- Job: carries the thumb-side end of the camshaft in a table-top drumming hand, and the plate on which its switch stands.
- Datum: the camshaft's axis, 42 mm above the table.
- Camshaft: 4 mm, in a bought flanged bush 4 mm long overall. The bush needs a 5.5 H7 seat and goes in from the outer side, where its 9 mm flange rests.
- Rail below: 3 mm steel, top edge 21 mm under the axis, with a notch 10.4 mm wide whose floor is 24 mm under the axis.
- Switch plate: 3 mm thick, underside 3 mm under the axis, front edge 5 mm behind it, reaching rearward.
- Load: 1.5 N sideways on the toggle, 37 mm above the rail; a few newtons from the shaft.
- The seat must line up with its partner on the opposite rail, 84 mm away.
- Dry rooms, in full view. 25 a year.

The loads are tiny: 1.5 N × 37 mm on a 10 × 3 mm section is 56 / 15 = 4 MPa. What matters is the line of the bore. I cut the upright by laser from 3 mm S235, like the rail it is welded into, and ream the 5.5 mm seat only in the welded frame, together with its partner. A 0.3 mm lead-in on the outer face starts the bush.

The strip is 10 mm wide, which leaves 0.2 mm a side in the notch and 2.25 mm of steel beside the bush. At the front it runs out into the rail over 3 mm, giving the weld more length. At the rear a shelf 4 mm long, sloped underneath, holds the switch plate at its height while it is welded. The top ends 8 mm above the axis with 3 mm corners, since it is seen and touched.

The model, in CadQuery:

```python
"""Near upright, lying on its inner face: Z is the camshaft's axis and points outward, Y points up and X to the rear.

RAIL_TOP, UPRIGHT_FOOT, NEAR_TOP, SHAFT_Z and SWITCH_Z are heights above the table.
"""

import cadquery as cq

PLATE = 3
RAIL_TOP = 21
UPRIGHT_W = 10
UPRIGHT_FOOT = 18  # the uprights stand in notches of the rails
BLEND_L, BLEND_H, BLEND_TOE = 3, 4.5, 0.5  # each upright runs out into its rail
NEAR_TOP, NEAR_CORNER_R = 50, 3
SHELF_L, SHELF_H = 4, 4  # carries the switch plate
SHAFT_Z = 42
CHAMFER = 0.3
BUSH_D = 5.5
SWITCH_Z = 42

edge, rail, seat = UPRIGHT_W / 2, RAIL_TOP - SHAFT_Z, SWITCH_Z - PLATE - SHAFT_Z
foot, top = UPRIGHT_FOOT - SHAFT_Z, NEAR_TOP - SHAFT_Z

# An upright about its bush.
outline = [
    (-edge, foot),
    (edge, foot),
    (edge, seat - SHELF_H - SHELF_L),
    (edge + SHELF_L, seat - SHELF_H),
    (edge + SHELF_L, seat),
    (edge, seat),
    (edge, top),
    (-edge, top),
    (-edge, rail + BLEND_H),
    (-edge - BLEND_L, rail + BLEND_TOE),
    (-edge - BLEND_L, rail),
    (-edge, rail),
]

result = (
    cq.Workplane("XY")
    .polyline(outline)
    .close()
    .extrude(PLATE)
    .edges("|Z and >Y")
    .fillet(NEAR_CORNER_R)
    .faces(">Z")
    .workplane(origin=(0, 0, PLATE))
    .cskHole(BUSH_D, BUSH_D + 2 * CHAMFER, 90)
)
```
